Inside the lid of a fuel tester, one part must hold lamp, lens and detector in line with a small mirror, and also press on the chamber's seal. Datum: mirror axis, z = 0 at the lid's underside.

The mirror, 10 mm across, lies at z = −20.8. A 3 mm LED must light its centre at 45° from the −y side. A plano-convex lens, 6 mm across, f = 6, images the sample about 25 mm below it onto a detector 8 mm above. The detector's board has two M2 screws 34 mm apart.

The lid offers a recess 74.1 mm across and 4 deep, with M3 threads at x = ±32.5. Above that is a pocket, x ±29, y −35 to 37.5, up to z = 25.5. The O-ring lies between 51 and 57.6 mm diameter, round a 46 mm chamber bore. Stray light spoils readings. 100 a year.

If lamp, lens and detector share one piece, their alignment comes from machining and not from the fitter. The shape is round about the mirror's axis, so it is turned from aluminium, then drilled and tapped. Black paint would cut reflections, but a coat of 0.03 to 0.06 mm takes most or all of the 0.05 mm gaps round lens and flange, so neither would surely go in. The part is therefore anodised matt black, which cuts reflections too, adds about 0.01 mm a side and leaves gaps of 0.04 mm. The lid's designer is asked to keep the lid's recess, 74.1 mm across and 4 deep, free of paint, as a coat on its wall would close the flange's gap again.

A 74 × 4 mm flange fills the lid's recess, and its flat underside presses the O-ring. The countersunk screws lie outside the ring.

The lens drops into a 6.1 mm bore onto a seat at z = 3.5, 24.3 mm above the mirror, behind a 5 mm aperture. Above it a recess 24 mm wide and 7 deep gives the detector room, and the board screws onto the 44 mm body at z = 17.5.

The shoulder is a 45° cone, so the 3.1 mm lamp hole starts square to the surface. It breaks out 20.8 mm from the axis, just within the chamber bore and clear of the seal. Lamp hole and lens bore thus open into the chamber inside the O-ring, so lamp and lens are glued in all round, or it would leak past them. The glue also keeps the lens on its seat when the lid is opened.

The model, in build123d:

```python
"""Optics block."""

import math
from build123d import *

Z = Vector(0, 0, 1)
CUT = Mode.SUBTRACT
PITCH = {2: 0.4, 3: 0.5, 4: 0.7, 5: 0.8, 6: 1, 8: 1}
CLEAR = {2: 2.4, 3: 3.4, 4: 4.5, 5: 5.5, 6: 6.6}
SUNK_HEAD = {3: 6.72, 4: 8.96}
SHEET = 1.5
FOOT_H = 8
FLOOR = FOOT_H + SHEET
DECK_Z = 157
LID_GAP = 0.5
PILLAR_H = 70
INSULATOR_H = 20
SINK_H = 16
CELL_PLATE_T = 5
SINK_Z = FLOOR + CELL_PLATE_T + PILLAR_H + INSULATOR_H
COOLER_Z, COOLER_TIERS = SINK_Z + SINK_H, [(40, 4.2), (30, 4), (20, 4)]
CUP_Z = COOLER_Z + sum(h for _, h in COOLER_TIERS)
CUP_H = 4
MIRROR_Z = CUP_Z + CUP_H
OPTICS_D, OPTICS_FLANGE, OPTICS_H, OPTICS_SCREWS, LENS_D, LENS_SEAT, APERTURE = 74, 4, 17.5, 65, 6, 3.5, 5
LAMP_R = 26.5
DETECTOR_HOLES = 34
DETECTOR_RECESS = (24, 7)


def spot(point, way=Z, across=None):
    """A place whose z points along way."""
    return Plane(origin=point, z_dir=way, x_dir=across).location


def track(corners, closed=False, shift=0):
    """Lines through corners (u, v, radius), rounded at each, moved to the left by shift."""
    points, radii, count = [Vector(*c[:2]) for c in corners], [c[2] if len(c) > 2 else 0 for c in corners], len(corners)
    left, turns = lambda way: Vector(-way.Y, way.X), []
    for k, point in enumerate(points):
        come = (point - points[k - 1] if closed or k else points[1] - point).normalized()
        go = (points[(k + 1) % count] - point).normalized() if closed or k < count - 1 else come
        turn = math.atan2(come.cross(go).Z, come.dot(go))
        point = point + (left(come) + left(go)).normalized() * shift / math.cos(turn / 2)
        r = radii[k] and radii[k] - math.copysign(1, turn) * shift
        reach = r * abs(math.tan(turn / 2))
        turns.append((point - come * reach, r and point + (go - come).normalized() * r * (1 / math.cos(turn / 2) - 1), point + go * reach))
    edges = []
    for k, (start, middle, end) in enumerate(turns):
        if isinstance(middle, Vector):
            edges.append(Edge.make_three_point_arc(start, middle, end))
        if (closed or k < count - 1) and (turns[(k + 1) % count][0] - end).length > 1e-6:
            edges.append(Edge.make_line(end, turns[(k + 1) % count][0]))
    return edges


def upward(edges):
    face = Face(Wire(edges))
    return face if face.normal_at().Z > 0 else -face


def outline(*corners):
    """A face with rounded corners."""
    return upward(track(corners, closed=True))


def boss(d, points, way, length, mode=Mode.ADD):
    """Cylinders from points along way."""
    with Locations(*[spot(p, way) for p in points]):
        Cylinder(d / 2, length, align=(Align.CENTER, Align.CENTER, Align.MIN), mode=mode)


def drill(d, points, way, depth, mouth=0):
    """Holes from points along way; mouth is the diameter of a 90 degree countersink or lead-in."""
    boss(d, points, way, depth, CUT)
    if mouth:
        with Locations(*[spot(p, way) for p in points]):
            Cone(mouth / 2, d / 2, (mouth - d) / 2, align=(Align.CENTER, Align.CENTER, Align.MIN), mode=CUT)


def tap(d, points, way, depth):
    """Blind threads, drilled three pitches deeper."""
    drill(d, points, way, depth)
    drill(d - PITCH[d], points, way, depth + 3 * PITCH[d])


def turned(*corners, mode=Mode.ADD):
    """Revolves corners (radius, z, rounding) about z."""
    with BuildSketch(Plane.XZ) as sketch:
        add(outline(*corners))
    revolve(sketch.sketch, Axis.Z, mode=mode)


LID_Z = DECK_Z + LID_GAP
LAMP_AT, LAMP_WAY = Vector(0, -LAMP_R, MIRROR_Z - LID_Z + LAMP_R), Vector(0, 1, -1).normalized()

cone, recess, floor = 2 * LAMP_R + MIRROR_Z - LID_Z, DETECTOR_RECESS[0] / 2, OPTICS_H - DETECTOR_RECESS[1]
with BuildPart() as piece:  # anodised matt black, as paint would fill the 0.05 gaps round lens and flange; lamp and lens are glued in all round
    turned((APERTURE / 2, 0), (OPTICS_D / 2 - 0.3, 0), (OPTICS_D / 2, 0.3), (OPTICS_D / 2, OPTICS_FLANGE - 0.3), (OPTICS_D / 2 - 0.3, OPTICS_FLANGE), (cone - OPTICS_FLANGE, OPTICS_FLANGE),
           (22, cone - 22), (22, OPTICS_H), (recess, OPTICS_H), (recess, floor), (LENS_D / 2 + 0.05, floor), (LENS_D / 2 + 0.05, LENS_SEAT), (APERTURE / 2, LENS_SEAT))
    drill(CLEAR[3], [(s * OPTICS_SCREWS / 2, 0, 0) for s in (-1, 1)], Z, OPTICS_FLANGE, SUNK_HEAD[3])
    tap(2, [(s * DETECTOR_HOLES / 2, 0, OPTICS_H) for s in (-1, 1)], -Z, 6)
    drill(3.1, [LAMP_AT - LAMP_WAY], LAMP_WAY, 14)

result = piece.part
```
